In each wheel drive of a toy robot, this piece turns a 24-tooth PA6 gear of module 1 and 20° pressure angle, and must hold it still when the power is off. The gear's axis crosses 16 mm below the shaft; its tip diameter is 25.3 mm, its root 21.5 mm, and its teeth are straight, 3.2 mm wide and 1.3 mm thick on the pitch circle. The shaft is a cross axle, 4.7 mm over its 1.8 mm arms, that turns at up to 1,320 rpm between bushes whose faces lie 8.1 mm to each side of the gear's axis and take the thrust; a child who forces the wheel loads the teeth with 13 N, no lubricant is allowed, and 100,000 are needed a year.

Holding the gear decides the thread. The centre distance leaves 16 - 12 = 4 mm for the pitch radius. With one start the lead is 3.14 mm and the lead angle 7°. Dry friction of 0.25 is worth 14°, so the gear can't turn the worm.

Acetal runs dry against PA6. The outside is 10 mm. The 6.4 mm root clears the gear's tips by 0.15 mm and leaves 0.8 mm of wall over the arms of the cross hole.

A thread 1.5 mm thick leaves 3.14 - 1.5 - 1.3 = 0.34 mm of backlash at the middle of the gear's face. The straight teeth don't follow the thread's 7°, which costs about 0.08 mm on each flank. The 0.18 mm left is enough for a dry pair with moulding scatter.

At 15.8 mm long, the worm has 0.2 mm to each bush. Its hole has no gripping ribs: it slides, and the bushes take its thrust.

A cavity split into three slides forms the thread, and a cross-shaped pin enters from each end. Two halves would catch behind the flanks beside the parting, by up to 0.1 mm.

The model, in FreeCAD:

```python
"""Worm. One right-hand start with blunt ends; at mid length its crest faces -x.

The shaft runs along z; the gear's axis crosses at z = 0, 16 mm toward +x, which is down in the robot.
"""

import math
import FreeCAD as App
import Part
from FreeCAD import Vector

AXLE_D = 4.7  # the shaft, over its arms
AXLE_ARM = 1.8
SLIP_GAP = 0.05  # on each face of a cross hole or other slip fit
LEAD_IN = 0.3
OVERLAP = 0.2  # where two features run into each other
MODULE = 1
PRESSURE_ANGLE = 20
WORM_L = 15.8
WORM_D = 10
WORM_PITCH_D = 8
WORM_ROOT_D = 6.4  # leaves the least wall that fills over the cross hole
WORM_TURNS = 4
WORM_THREAD = 1.5  # thickness on the pitch cylinder
WORM_LEAD = math.pi * MODULE

Z_AXIS = Vector(0, 0, 1)


def cross(play=SLIP_GAP):
    """The hole that slides on a cross axle and turns with it."""
    r = AXLE_D / 2 + play
    w = AXLE_ARM / 2 + play
    reach = math.sqrt(r**2 - w**2)
    edges = []
    for k in range(4):
        rotation = App.Rotation(Z_AXIS, 90 * k)
        points = [(reach, -w), (r, 0), (reach, w), (w, w), (w, reach)]
        a, tip, b, corner, c = [rotation.multVec(Vector(x, y, 0)) for x, y in points]
        edges += [
            Part.Arc(a, tip, b).toShape(),
            Part.LineSegment(b, corner).toShape(),
            Part.LineSegment(corner, c).toShape(),
        ]
    return Part.Wire(edges)


def cross_bar(length, play, end_play, end_length):
    """A cross section along z, about the origin, whose ends taper from one play to the other."""
    straight = length / 2 - end_length
    section = cross(play)
    bar = Part.Face(section.translated(Vector(0, 0, -straight))).extrude(Vector(0, 0, 2 * straight))
    ends = []
    for end in (-1, 1):
        inner = section.translated(Vector(0, 0, end * straight))
        outer = cross(end_play).translated(Vector(0, 0, end * length / 2))
        ends.append(Part.makeLoft([inner, outer], True, True))
    return bar.multiFuse(ends)


def cross_hole(length):
    """A cross hole with both mouths chamfered: with the axle's nose, they turn a piece into line from 15 degrees off."""
    return cross_bar(length, SLIP_GAP, SLIP_GAP + LEAD_IN, LEAD_IN)


def outline(points):
    """A half section (radius, height), drawn in the XZ plane."""
    return Part.makePolygon([Vector(r, 0, z) for r, z in points + points[:1]])


def winding(section, lead, degrees=360):
    """A half section (radius, height), wound right-handed about z from the +x axis."""
    helix = Part.makeHelix(lead, lead * degrees / 360, section[0][0])
    return Part.Wire(helix.Edges).makePipeShell([outline(section)], True, True)


flank = math.tan(math.radians(PRESSURE_ANGLE))
radii = (WORM_ROOT_D / 2 - OVERLAP, WORM_D / 2)
foot, crest = (WORM_THREAD / 2 - (r - WORM_PITCH_D / 2) * flank for r in radii)
turn = winding([(radii[0], -foot), (radii[1], -crest), (radii[1], crest), (radii[0], foot)], WORM_LEAD)
turn = turn.rotated(Vector(0, 0, 0), Z_AXIS, 180)

piece = Part.makeCylinder(WORM_ROOT_D / 2, WORM_L, Vector(0, 0, -WORM_L / 2))
piece = piece.rotated(Vector(0, 0, 0), Z_AXIS, 45)
for k in range(WORM_TURNS):
    piece = piece.fuse(turn.translated(Vector(0, 0, (k - WORM_TURNS / 2) * WORM_LEAD)))
piece = piece.cut(cross_hole(WORM_L))

result = piece
Part.show(result)
```
